On the output shaft of a robot's drive motor, this gear turns a hardened 36-tooth wheel of module 1 and 20 degree pressure angle, at 27 mm centres. The shaft is 8 mm thick, with a 2 mm wide key that stands 4.8 mm from its axis. Measured from the motor's face, the wheel's 6 mm wide teeth lie between 7.8 and 13.8 mm, a mount's wall ends at 4 mm, and a bearing begins at 14.8 mm. It runs at 320 rpm in grease, in both directions, and sees shocks when the robot lands; a clutch limits them to 2.8 N·m here. Yearly need: 200.

Centres of 27 mm and a 36-tooth wheel leave 18 teeth, just enough to avoid undercut, and halve the speed.

At 2.8 N·m the tooth force is 2.8 / 0.009 = 311 N. Over 6 mm of face that bends the tooth root with about 170 MPa. Strength is easy; wear and shocks decide the material. So it is hobbed from 16MnCr5 and case-hardened, with a tough core, and the bore is ground afterwards to run true.

The face is 7 mm wide, half a millimetre more than the wheel on each side, so small errors in the motor's position cost no contact. It ends 0.5 mm short of the bearing.

Shocks in both directions would work a set screw loose, so a 2 mm keyway takes the torque. It reaches 5 mm from the axis, and its corners leave 2.65 mm of steel under the tooth roots. Retaining compound in the bore keeps the gear from sliding along the shaft.

The part in FreeCAD (millimetres):

```python
"""Pinion. Its end at z = 0 lies 7.3 mm from the motor's face; z runs away from the motor."""

import math
import FreeCAD as App
import Part
from FreeCAD import Vector

MODULE = 1
BACKLASH = 0.08
PINION_TEETH = 18
PINION_W = 7
PINION_KEY_W = 2
PINION_KEYWAY_R = 5
MOTOR_SHAFT_D = 8


def polar(r, angle):
    return Vector(r * math.cos(math.radians(angle)), r * math.sin(math.radians(angle)), 0)


def gear_outline(module, teeth):
    """20 degree involute teeth, the first on +x."""
    pitch = module * teeth / 2
    base, root, tip = pitch * math.cos(math.radians(20)), pitch - 1.25 * module, pitch + module

    def half(r):
        involute = lambda a: math.tan(a) - a
        return math.degrees((math.pi * module / 2 - BACKLASH) / (2 * pitch) + involute(math.radians(20)) - involute(math.acos(min(base / r, 1))))

    edges = []
    for k in range(teeth):
        at, step = k * 360 / teeth, 360 / teeth
        edges += [
            Part.Arc(*[polar(r, at - half(r)) for r in (root, pitch, tip)]).toShape(),
            Part.LineSegment(polar(tip, at - half(tip)), polar(tip, at + half(tip))).toShape(),
            Part.Arc(*[polar(r, at + half(r)) for r in (tip, pitch, root)]).toShape(),
            Part.LineSegment(polar(root, at + half(root)), polar(root, at + step - half(root))).toShape(),
        ]
    return Part.Face(Part.Wire(edges))


pinion = gear_outline(MODULE, PINION_TEETH).extrude(Vector(0, 0, PINION_W))
pinion = pinion.cut(Part.makeCylinder(MOTOR_SHAFT_D / 2, PINION_W))
pinion = pinion.cut(Part.makeBox(PINION_KEYWAY_R, PINION_KEY_W, PINION_W, Vector(0, -PINION_KEY_W / 2, 0)))

result = pinion
Part.show(result)
```
